Twenty times a year we need the active membrane of a small jumping actuator, driven at 2.5 kV and never above 2.7 kV. From the centre axis, it is bonded with double-sided tape to a 3 mm pad and, from 8.1 mm radius outward, to the top of a ring of 16 mm bore and 20 mm outside. Charged at 2.5 kV, it must let the ring sink 2.5 to 3.2 mm below the pad; drained, it must pull flat again. Two conducting strips, 0.8 mm wide, rise in seats cut 0.5 mm deep into the ring's outside, at 9.5 mm from the axis. The live one, at 0°, folds over the membrane's top face and reaches in to 8.7 mm. The return one, at 180°, lies under the membrane over the same reach. Strips are laid by hand, to within 0.3 mm sideways.

The film is both capacitor and spring. I use 0.04 mm acrylic elastomer, fitted without prestretch, because stretched film would take up the growth and stay nearly flat. At 2.5 kV I expect 22% more area, or 10.5% in length. Over the 5.5 mm of electrode between pad and rim that lets the ring sink about 2.8 mm, to be tested.

Each face gets a sprayed nanotube disc of 14 mm. It leaves 1 mm bare inside the bore, and 2.5 mm to the opposite pole's riser. Tabs 1.4 mm wide run out to 9.3 mm, the upper at 0° and the lower at 180°, so each overlaps its strip by 0.6 mm. Their roots are rounded by 0.5 mm.

A notch 1.4 mm wide, starting at 9.4 mm, lets the live strip pass with 0.3 mm each side. The sheet lies on a flat carrier while its upper face is sprayed, and is then turned over onto a second carrier for the lower face. It is laser cut last, on that carrier, so it is never handled loose.

The model, in build123d:

```python
"""Film. The elastomer disc with its two coats: the live one above with its tab on +X, the return one below with its tab on -X.

Each coat is an open mesh of nanotubes, and the tapes grip the film through it."""

from build123d import *

FILM_D = 20
FILM_T = 0.04  # within 0.002
ELECTRODE_D = 14  # leaves 1 of bare film inside the ring, and 2.5 to the other pole's riser
ELECTRODE_T = 0.001
TAB_W = 1.4
TAB_END = 9.3  # from the axis
TAB_ROOT_R = 0.5
CORNER_R = 0.2  # corners of tabs and notches
SEAT_AT = 9.5  # floor of the two contact seats, from the axis
CONTACT_BEND = 0.1
RISER_W = 0.8
PLAY = 0.3  # each side of a riser, for cutting and laying
SEAT_W = RISER_W + 2 * PLAY
NOTCH_AT = SEAT_AT - CONTACT_BEND


def electrode():
    """What the spray mask lets through: a disc with one tab on +X."""
    with BuildSketch() as outline:
        Circle(ELECTRODE_D / 2)
        Rectangle(TAB_END, TAB_W, align=(Align.MIN, Align.CENTER))
        fillet(outline.vertices().group_by(Axis.X)[-2], TAB_ROOT_R)
        fillet(outline.vertices().group_by(Axis.X)[-1], CORNER_R)
    return outline.sketch


def film_outline():
    """A disc, notched on +X for the live contact."""
    with BuildSketch() as outline:
        Circle(FILM_D / 2)
        with Locations((NOTCH_AT, 0)):
            RectangleRounded(FILM_D / 2, SEAT_W, CORNER_R, align=(Align.MIN, Align.CENTER), mode=Mode.SUBTRACT)
    return outline.sketch


outline, coat = film_outline(), electrode()
with BuildPart() as film:
    extrude(outline, amount=FILM_T)
    for face in (Plane.XY.offset(FILM_T), Plane.XY.rotated((0, 180, 0))):
        with BuildSketch(face):
            add(coat)
        extrude(amount=ELECTRODE_T)

result = film.part
```
